A hood covers the drive at the front of a treadmill. Its lid must lift off for service, although a screen's post and hose pass up through one corner.

Datum: hood's front face, centre line, floor.
- Walls 500 mm out to each side end at 283 mm height. Their front corners have a radius of 85 mm. From 725 mm back they fall to 163 mm height at 778 mm.
- Fixed panel round post and hose: from 318 mm out on the left, back to 150 mm, inner corner radius 10 mm.
- M5 threads: 290 mm to each side, 22 mm back; 478 mm to each side, 180 and 610 mm back.
- The belt, 620 mm wide, runs rearward at 170 mm height, round a roller 610 mm back. Side trims stand from 322 mm outward.
- A cross tube under the lid stiffens it.
- The drive runs on 230 V mains. An earth lead from the base ends on a tab welded under the lid.
- 100 a year.

The lid has to end low over the belt in the middle, and follow the steeper walls at the sides. One sheet does both: 1.9 mm DC01, laser-cut, with two slits that leave three tongues at its rear. The middle tongue, 640 mm wide, bends down by 42° from 650 mm back. It ends 8 mm above the belt, which runs out from under it and so draws nothing in. The side tongues bend by 66° along the walls. The slits open into gaps beside the middle tongue, which need closing plates.

The left front corner is cut away round the fixed panel, with a gap of 0.8 mm, so the lid rises past post and hose, which stay in place. The other front corner keeps the walls' 85 mm radius.

Six holes of 6.5 mm for M5 screws take up the scatter of the welded walls. Powder coating finishes it, with the earth tab's contact face masked.

CAD program (build123d, mm):

```python
"""Hood top. The hood's front face lies at y = -1610 and the floor at z = 0; y points rearward, and x to the left of someone who walks on the belt."""

from math import acos, sin, tan
from build123d import *

def grid(us, vs):
    return [(u, v) for u in us for v in vs]


GA14 = 1.9
BASE_TOP = 40
BEAM_H = 120
BEAM_TOP = BASE_TOP + BEAM_H
COVER_IN = 322
COVER_LIP = 178
HOOD_HALF = 500
HOOD_FRONT = -1610
HOOD_TOP = 285
HOOD_R = 85
HOOD_BROW, HOOD_CHEEK, HOOD_REAR = -960, -885, -832
DOOR = (62, 318, 88, 275)
HOOD_CORNER, HOOD_GAP = (DOOR[1], -1460), 0.8  # the top parts here, and lifts off past the screen's post and hose
HOOD_LUGS = ((-290, 290), (-1430, -1000))
HOOD_SCREW_IN = 20


def outline(*corners):
    """A sketch through corners (u, v) or (u, v, radius)."""
    points, runs = [Vector(c[0], c[1]) for c in corners], []
    for k, corner in enumerate(corners):
        here = points[k]
        if len(corner) < 3 or not corner[2]:
            runs.append([here])
            continue
        back, on = (points[k - 1] - here).normalized(), (points[(k + 1) % len(points)] - here).normalized()
        half = acos(back.dot(on)) / 2
        leg = corner[2] / tan(half)
        runs.append([here + back * leg, here + (back + on).normalized() * corner[2] * (1 / sin(half) - 1), here + on * leg])
    edges = []
    for run, following in zip(runs, runs[1:] + runs[:1]):
        if len(run) == 3:
            edges.append(Edge.make_three_point_arc(*run))
        if (run[-1] - following[0]).length > 1e-5:
            edges.append(Edge.make_line(run[-1], following[0]))
    return Face(Wire(edges))


def rect(u0, u1, v0, v1, r=0):
    return outline((u0, v0, r), (u1, v0, r), (u1, v1, r), (u0, v1, r))


def disc(d, centre=(0, 0)):
    return Face(Wire.make_circle(d / 2, Plane((*centre, 0))))


def folded(t, *corners):
    """The section of a bent sheet: one face runs through the corners (u, v, inner radius), the sheet lies to its left."""
    points = [Vector(c[0], c[1]) for c in corners]
    ways = [(b - a).normalized() for a, b in zip(points, points[1:])]
    near, far = [], []
    for corner, point, before, after in zip(corners, points, ways[:1] + ways, ways + ways[-1:]):
        across = point + Vector(0, 0, 1).cross(before + after) * (t / (1 + before.dot(after)))
        radii = (0, 0) if len(corner) < 3 else (corner[2] + t, corner[2]) if before.cross(after).Z > 0 else (corner[2], corner[2] + t)
        near.append((point.X, point.Y, radii[0]))
        far.append((across.X, across.Y, radii[1]))
    return outline(*near, *far[::-1])


def laid(axis, sketch, level):
    """The sketch across an axis: u and v are the two other axes in the order x, y, z."""
    return {"x": Plane.YZ.offset(level), "y": Plane.XZ.offset(-level), "z": Plane.XY.offset(level)}[axis].location * sketch


def pad(axis, sketch, start, end, mode=Mode.ADD):
    sketches = sketch if isinstance(sketch, list) else [sketch]
    extrude([laid(axis, s, start) for s in sketches], end - start, dir=[float(axis == a) for a in "xyz"], mode=mode)


def pocket(axis, sketch, start, end):
    pad(axis, sketch, start, end, Mode.SUBTRACT)


def holes(axis, spots, d, start, end):
    pocket(axis, [disc(d, spot) for spot in spots], start, end)


def hood_places(xs, ys):
    """On the inside of the hood's skirt, with y pointing inward."""
    return [Pos(x, HOOD_FRONT + GA14) for x in xs] + [Pos(side * (HOOD_HALF - GA14), y) * Rot(0, 0, 90 * side) for side, y in grid((-1, 1), ys)]


def hood_screws(xs, ys):
    return [tuple((place * Pos(0, HOOD_SCREW_IN)).position)[:2] for place in hood_places(xs, ys)]


under = HOOD_TOP - GA14
with BuildPart() as piece:
    pad("z", outline((-HOOD_HALF, HOOD_FRONT, HOOD_R), (HOOD_HALF, HOOD_FRONT, HOOD_R), (HOOD_HALF, HOOD_BROW - 10), (-HOOD_HALF, HOOD_BROW - 10)), under, HOOD_TOP)
    pad("x", folded(GA14, (HOOD_BROW - 10, under), (HOOD_BROW, under, 2.5), (HOOD_REAR - 10, COVER_LIP)), 2 - COVER_IN, COVER_IN - 2)
    for side in (-1, 1):
        pad("x", folded(GA14, (HOOD_BROW - 10, under), (HOOD_CHEEK, under, 2.5), (HOOD_REAR, BEAM_TOP + 3)), side * COVER_IN, side * HOOD_HALF)
    pocket("z", rect(HOOD_CORNER[0] - HOOD_GAP, 2 * HOOD_HALF, 2 * HOOD_FRONT, HOOD_CORNER[1] + HOOD_GAP, 10 + HOOD_GAP), under, HOOD_TOP)
    holes("z", hood_screws(*HOOD_LUGS), 6.5, under, HOOD_TOP)

result = piece.part
```
